A spraying drone's flight controller sits in a sealed metal hub, straight above the board that shares out the battery's current. Design the deck that carries it. Measure from the hub's centre and the tops of the four pillars; 400 a year.

- Pillars: M3 threads at (±43, 0) and (0, ±43) mm, 14 mm tall, standing on the live board.
- Controller: 54 x 39 x 15 mm, 55 g, long side along x, on a 1.5 mm foam pad of the same length and width, its corners rounded to 2 mm. It must sit square to the aircraft, as its gyros sense how the aircraft turns.
- Headroom: the lid's ribs are 18.7 mm above the pillars; keep 1 mm free over the controller.
- Four power plugs lie on the 45° diagonals, from 41.5 mm outward. They must come out upward with the deck in place.
- Nothing conductive may hang over the board.

The deck lies over live copper, so it is an insulator: 1.5 mm phenolic laminate, routed from sheet in one setting.

The outline follows from pillars and plugs. The pillars are on the axes and the plugs on the diagonals, so a 74 mm square turned by 45° puts its corners over the pillars and its flat sides 37 mm out. That is 4.5 mm short of the plugs, which can be drawn out and lifted past the edge. The corners are rounded to 7 mm, and the four holes are 3.4 mm for M3.

A pocket of 54.4 x 39.4 mm, 0.5 mm deep, squares the pad with 0.2 mm of play a side, so the controller can't be stuck on askew. It also buys headroom: 1.0 mm of laminate, 1.5 of foam and 15 of controller make 17.5 mm, which leaves 1.2 mm under the ribs. On the full thickness only 0.7 mm would be left.

The part in CadQuery (millimetres):

```python
"""Avionics plate."""

import cadquery as cq

CLEAR = {2.5: 2.9, 3: 3.4, 4: 4.5}
SPACER_R = 43
SPACERS = [(SPACER_R, 0), (0, SPACER_R), (-SPACER_R, 0), (0, -SPACER_R)]
DECK_T, DECK_SIDE, DECK_POCKET, DECK_PLAY = 1.5, 74, 0.5, 0.2
CONTROLLER = (54, 39, 15)

# An insulating deck over the power board; its pocket squares the flight controller's pad
pocket = (
    cq.Sketch()
    .rect(CONTROLLER[0] + 2 * DECK_PLAY, CONTROLLER[1] + 2 * DECK_PLAY)
    .vertices()
    .fillet(2 + DECK_PLAY)
)
plate = (
    cq.Workplane("XY")
    .rect(DECK_SIDE, DECK_SIDE)
    .extrude(DECK_T)
    .edges("|Z")
    .fillet(7)
    .rotate((0, 0, 0), (0, 0, 1), 45)
    .faces(">Z")
    .workplane(origin=(0, 0, DECK_T))
    .pushPoints(SPACERS)
    .hole(CLEAR[3])
    .faces(">Z")
    .workplane(origin=(0, 0, DECK_T))
    .placeSketch(pocket)
    .cutBlind(-DECK_POCKET)
)

result = plate
```
